Each of a drone's four folding arms is a 50 mm carbon tube, and needs one piece on it that does two jobs. With the arm open, it keeps the shut latch lever from shaking up. With the arm folded, it is what a C-shaped cradle of glass-filled nylon grips: the cradle is 30 mm wide, has a seat of 56.2 mm, a throat of 54.4 mm and jaws that spring open. Its mouth faces the side of the tube on which the lever lies when the arm is open. Measured from the piece's middle along the tube, the lever's tip ends 10 to 11 mm toward the craft; it is 18 mm wide and its outer face lies up to about 50 mm from the tube's axis. The piece must not mark or slip on the tube, and must let the lever go when a hand pulls. Outdoors, in chemical mist; 120,000 a year.

Gripping the tube, snapping into a cradle and giving way to a lever all ask for something elastic, so I mould the whole piece in TPU. It needs no drilling of the carbon tube.

The ring has a 50 mm bore and is 56 mm outside and 40 mm long, so the 30 mm cradle closes on it fully. The cradle's throat is 1.6 mm narrower than the ring. On the hard tube, the rubber's 3 mm wall won't give 0.8 mm a side under a hand's push, so the cradle's jaws spring open for most of it. The ears and horns stand out through its mouth. A slit with two ears and an M3 screw, 32 mm from the axis, draws it tight.

Above the ears stand two horns, reaching out to 56 mm. Near their tips, barbs point toward the craft and end 12.2 mm from the middle, a little over the end of the lever. They begin 50.5 mm from the axis, just outside the lever's face. As the lever is pressed shut or pulled open, the horns bend out of its way.

The model, in FreeCAD:

```python
"""Arm collar."""

import math
import FreeCAD as App
import Part
from FreeCAD import Vector

DRAFT = 1
BOTH = (1, -1)
TUBE_D = 50
COLLAR_D = 56
COLLAR_L = 40


def tan(a):
    return math.tan(math.radians(a))


def rect(x0, x1, y0, y1, r, z):
    """A closed wire at height z, its corners rounded by r."""
    return Part.Wire([
        Part.makeLine(Vector(x0 + r, y0, z), Vector(x1 - r, y0, z)),
        Part.makeCircle(r, Vector(x1 - r, y0 + r, z), Vector(0, 0, 1), 270, 360),
        Part.makeLine(Vector(x1, y0 + r, z), Vector(x1, y1 - r, z)),
        Part.makeCircle(r, Vector(x1 - r, y1 - r, z), Vector(0, 0, 1), 0, 90),
        Part.makeLine(Vector(x1 - r, y1, z), Vector(x0 + r, y1, z)),
        Part.makeCircle(r, Vector(x0 + r, y1 - r, z), Vector(0, 0, 1), 90, 180),
        Part.makeLine(Vector(x0, y1 - r, z), Vector(x0, y0 + r, z)),
        Part.makeCircle(r, Vector(x0 + r, y0 + r, z), Vector(0, 0, 1), 180, 270),
    ])


def prism(x0, x1, y0, y1, r, a, b, draft=DRAFT):
    """A rounded rectangle drawn along z from a to b; it narrows toward b by the draft."""
    x0, x1 = sorted((x0, x1))
    i = abs(b - a) * tan(draft)
    return Part.makeLoft([rect(x0, x1, y0, y1, r, a),
                          rect(x0 + i, x1 - i, y0 + i, y1 - i, r - i, b)], True, True)


def slit_ring(bore, outer, length, ear, ear_half=8):
    """A clamp ring about z, with two ears toward +y that a screw draws together."""
    half = length / 2
    ear_half = min(half - 0.5, ear_half)
    solids = []
    bores = []
    for s in BOTH:
        up = Vector(0, 0, s)
        solids.append(Part.makeCone(outer / 2, outer / 2 - half * tan(DRAFT), half, Vector(0, 0, 0), up))
        solids.append(prism(-6, 6, bore / 2, ear + 5, 2, 0, s * ear_half))
        # the bore opens both ways from its middle
        bores.append(Part.makeCone(bore / 2, bore / 2 + length * tan(0.6), length, Vector(0, 0, 0), up))
    ring = solids[0].multiFuse(solids[1:]).removeSplitter()
    for b in bores:
        ring = ring.cut(b)

    points = [(-0.7, 0), (-1.2, length), (1.2, length), (0.7, 0), (1.2, -length), (-1.2, -length), (-0.7, 0)]
    y0, y1 = bore / 2 - 2, ear + 6
    slit = Part.Face(Part.makePolygon([Vector(x, y0, z) for x, z in points])).extrude(Vector(0, y1 - y0, 0))
    return ring.cut(slit)


def ear_holes(ear, screws=(0,)):
    return [Part.makeCylinder(3.4 / 2, 16, Vector(9, ear, z), Vector(-1, 0, 0)) for z in screws]


COLLAR_EAR = 32


def collar_moulding():
    collar = slit_ring(TUBE_D, COLLAR_D, COLLAR_L, COLLAR_EAR)
    for s in BOTH:  # the keeper: two horns whose barbs snap over the tip of the shut lever
        horn = prism(s * 1.6, s * 5.8, COLLAR_EAR + 3, 56, 1, 0, -7.8)
        barb = prism(s * 1.8, s * 5.6, 50.5, 55.8, 1, -7.8, -12.2, draft=8)
        collar = collar.fuse(horn.fuse(barb))
    return collar.removeSplitter()


collar = collar_moulding()
for h in ear_holes(COLLAR_EAR):
    collar = collar.cut(h)

result = collar
Part.show(result)
```
